This plate is the structural floor of a spray drone's electronics bay and must keep chemical mist out. Positions are from its centre, in mm.

- Four booms on the 45° diagonals: M4 screws 25 either side of each, at radii 105 and 150. Full thrust pulls outward at each boom with 1.7 kN, in the plate's plane.
- Legs below: M4 at x = ±103.2 and ±144.2, y = ±65. They bring in landing knocks.
- Cover: an octagon 326 across inside, sealed by a trim that needs about 3 all round; M4 at (±151, ±44).
- Battery plugs, 19 x 38, from below at (130, ±21.5); M3 screws 15.5 either side in x.
- Circuit board: M3 on the diagonals at radius 50.
- Cable glands: M12 at (-138, 0) and (±36, 145); M8 at (-112, -38). Aerial, 6.35, at (-135, 24).

We build 60 a year.

The plate is both a tension member and a lid, so I keep it flat and cut only openings that something fills. Laser cutting makes the outline and all holes in one pass, and the edges are brushed before anodising.

It is an octagon 320 mm across, which leaves 3 mm to the cover for the seal. Its corners are rounded by 10 mm so that the trim can follow them.

At a boom's screws, 1.7 kN runs through a strip about 59 mm wide, less two 4.5 mm holes. In 2 mm sheet that is 17 MPa, which is low. I still use 7075-T6, because landing knocks enter through small groups of leg screws and a bent floor would open the seal.

The plug windows are 20 x 39 mm, half a millimetre clear all round. Gland holes have 0.2 mm of play on the thread, so that the sealing rings cover them fully.

CAD program (build123d, mm):

```python
"""Bottom plate. It shuts the electrics off from the spray: each of its holes is filled."""

import math
from build123d import *

def sin(degrees):
    return math.sin(math.radians(degrees))


def cos(degrees):
    return math.cos(math.radians(degrees))


def tan(degrees):
    return math.tan(math.radians(degrees))


def turned(x, y, degrees):
    return x * cos(degrees) - y * sin(degrees), x * sin(degrees) + y * cos(degrees)


def four(x, y):
    return [(x, y), (-x, y), (-x, -y), (x, -y)]


SIDES = (1, -1)
M3_CLEAR, M4_CLEAR = 3.4, 4.5
BOOM_Z = 426
BOOM_ANGLES = (45, 135, 225, 315)
BOOM_CLAMPS = (105, 150)  # from the centre
CLAMP_BOLTS = 32
ROOT_H = 22.5
FOOT_SCREWS = 50
PLATE_T = 2
BOTTOM_ACROSS = 320
FLOOR_Z = BOOM_Z - ROOT_H  # upper face of the bottom plate
WINDOW_R = 10
GLAND, LAMP_GLAND = (12, 15, 21, 18), (8, 11, 16, 12)  # M12 and M8: thread, spanner size, height, and the lock nut's spanner size
GLAND_PLAY = 0.2
FLOOR_GLANDS, LAMP_GLAND_AT = [(-138, 0), (36, 145), (-36, 145)], (-112, -38)  # pump, radar, flow meter; their domes stand inside, clear of the packs
BOARD_HOLES_R = 50
AERIAL_HOLE = 6.5
AERIAL_BELOW = (-135, 24)
INLET_AT = (130, 21.5)
INLET_SCREWS = 31
PACK_PLUG = (19, 38, 36)
CANOPY_SCREWS = (151, 44)
SKID_X = 268
SLEEVE_D = 38
LEG_Y = 65
LEG_LEAN = 21
SKID_Z = SLEEVE_D / 2
LEG_SPAN = (FLOOR_Z - PLATE_T - SKID_Z) / cos(LEG_LEAN)  # from the skid's axis to the bottom plate
LEG_TOP_X = SKID_X - LEG_SPAN * sin(LEG_LEAN)
SHOE_SCREWS = (-18, 23)


def outline(corners, plane=Plane.XY):
    """A closed outline; a third number rounds that corner."""
    with BuildSketch(plane) as sketch:
        Polygon(*[corner[:2] for corner in corners], align=None)
        for x, y, *radius in corners:
            if radius:
                fillet(sketch.vertices().sort_by_distance((x, y, 0))[0], radius[0])
    return sketch.sketch


def octagon(width, height, across, along, radius=None):
    x, y = width / 2, height / 2
    half = [(x, along - y), (x, y - along), (x - across, y), (across - x, y)]
    return [(s * a, s * b, *([radius] if radius else [])) for s in SIDES for a, b in half]


def regular(across, radius=None):
    cut = across * (1 - tan(22.5)) / 2
    return octagon(across, across, cut, cut, radius)


CLAMP_HOLES, FOOT_HOLES = ([turned(r, s * span / 2, a) for a in BOOM_ANGLES for r in BOOM_CLAMPS for s in SIDES] for span in (CLAMP_BOLTS, FOOT_SCREWS))
BOARD_HOLES = [turned(BOARD_HOLES_R, 0, a) for a in BOOM_ANGLES]
SHOE_HOLES = [p for x in SHOE_SCREWS for p in four(LEG_TOP_X + x, LEG_Y)]
INLETS = [(INLET_AT[0], -s * INLET_AT[1]) for s in SIDES]  # of the front pack and the rear one
INLET_HOLES = [(x + s * INLET_SCREWS / 2, y) for x, y in INLETS for s in SIDES]

with BuildPart() as plate:
    with BuildSketch():
        add(outline(regular(BOTTOM_ACROSS, WINDOW_R)))
        with Locations(*INLETS):
            RectangleRounded(PACK_PLUG[0] + 1, PACK_PLUG[1] + 1, 2, mode=Mode.SUBTRACT)
        for holes, d in ((BOARD_HOLES + INLET_HOLES, M3_CLEAR), (FOOT_HOLES + SHOE_HOLES + four(*CANOPY_SCREWS), M4_CLEAR),
                         (FLOOR_GLANDS, GLAND[0] + GLAND_PLAY), ([LAMP_GLAND_AT], LAMP_GLAND[0] + GLAND_PLAY), ([AERIAL_BELOW], AERIAL_HOLE)):
            with Locations(*holes):
                Circle(d / 2, mode=Mode.SUBTRACT)
    extrude(amount=PLATE_T)

result = plate.part
```
